In a cable gland, this part turns the advance of a nut into an even inward squeeze on a silicone seal. Take the housing's end face as datum. The seal is 12.7 mm across for the first 1.5 mm, tapers to 11.6 mm at 4.3 mm and ends at 9.5 mm; its end must be held in. Eight lugs on the housing's face, 1.6 mm wide and 0.7 mm high, lie between diameters of 12.5 and 13.9 mm and are there to stop rotation. The nut's bore is 14.2 mm near the face. Its cone, which loses 1 mm of radius in 3 mm, is 13.6 mm across at 8.95 mm when closing starts, and then advances 4.5 mm. About 1.3 N m of the nut's torque passes through here. The part must spring back when loosened, meet UL 94 V-0 and work outdoors; 5 million a year.

The cone's 4.5 mm advance pushes the part in by 1.5 mm a side, so it must bend without cracking. Eight fingers on a closed ring do this. Each has a root about 0.65 mm thick and 2 mm long, and a 1 mm jaw that stays nearly straight and presses the seal over a length. The root turns by about 0.23 rad and, being curved across its width, stretches by about 5%. That rules out glass-filled plastic, so the part is moulded in unfilled, flame-retardant PA6.

The gaps between fingers start at 0.9 mm and flare 3 degrees a side. Neighbouring fingers close on each other by about 1.15 mm at the heel, so parallel 0.9 mm gaps would jam. The flare also lets the mould's ribs draw out straight. Claws at the finger ends reach in to 10.2 mm and hold the seal's end. Eight keyways, 1.8 mm wide, fit over the lugs.

CAD program (build123d, mm):

```python
"""Collet. Each finger bends in its thin root, so that its thick jaw presses the seal over a length."""

from math import radians, tan
from build123d import *

DRAFT, CORE_DRAFT = 1.5, 0.5
SHUT_DRAFT = 3  # flanks of the collet's gaps and keyways, along which steel shuts on steel
SHOULDER_X = 43.5
PITCH = 1.5
THREAD_TURNS = 6.5
HOUSING_L = SHOULDER_X + THREAD_TURNS * PITCH
KEY_W, KEY_H = 1.6, 0.7  # lugs that keep the collet from turning
NUT_TURNS = 3
NUT_X = SHOULDER_X + NUT_TURNS * PITCH
CONE_X = 14.2
RING_R, RING_BORE_R, RING_L, HINGE_TO, JAW_FROM = 7, 6.25, 1.5, 3.5, 4.3
FINGER_R, FINGERS, FINGER_GAP = 6.8, 8, 0.9
SEAL_R = 5.8
SEAL_L = 9.5
CLAW_R, CLAW_L, NOSE_R = 5.1, 0.9, 6.1  # the claws hold the seal's end in
HEEL_X, COLLET_L = NUT_X + CONE_X - HOUSING_L, SEAL_L + CLAW_L


def lean(length):
    return length * tan(radians(CORE_DRAFT))


def turned(*points):
    """A solid of revolution about X through (x, radius) points."""
    with BuildPart() as solid:
        with BuildSketch():
            Polygon(*points, align=None)
        revolve(axis=Axis.X)
    return solid.part


def drafted(sketch, depth, angle=DRAFT, tip=0):
    """The faces of a sketch extruded along its normal, narrowing by the draft angle; tip rounds their far ends."""
    plane = sketch.workplanes[0]
    prisms = [Solid.extrude(face, plane.z_dir * depth) for face in sketch.sketch.faces()]
    prisms = [prism.draft(prism.faces().filter_by(plane, reverse=True), plane, angle) for prism in prisms]
    return [prism.fillet(tip, prism.edges().group_by(Axis(plane.location))[-1]) if tip else prism for prism in prisms]


def collet_core():
    return turned((0, 0), (0, RING_BORE_R), (HINGE_TO, RING_BORE_R - 0.05), (JAW_FROM, SEAL_R + 0.05), (SEAL_L, SEAL_R),
                  (SEAL_L, CLAW_R + 0.05), (COLLET_L, CLAW_R), (COLLET_L, 0))


def keyways():
    with BuildSketch(Plane.YZ) as notches:
        with PolarLocations(FINGER_R, FINGERS, 180 / FINGERS):
            Rectangle(2, KEY_W + 0.2)
    return drafted(notches, KEY_H + 0.1, SHUT_DRAFT)


def finger_gaps():
    with BuildSketch(Plane.YZ.offset(RING_L)) as gaps:
        with PolarLocations(SEAL_R, FINGERS):
            Rectangle(3, FINGER_GAP)
    return drafted(gaps, COLLET_L, -SHUT_DRAFT)


with BuildPart() as collet:
    add(turned((0, 0), (0, RING_R + lean(RING_L)), (RING_L, RING_R), (RING_L + 0.3, FINGER_R + 0.08),
               (HEEL_X, FINGER_R), (COLLET_L, NOSE_R), (COLLET_L, 0)))
    add([collet_core(), *keyways()], mode=Mode.SUBTRACT)
    add(finger_gaps(), mode=Mode.SUBTRACT)

result = collet.part
```
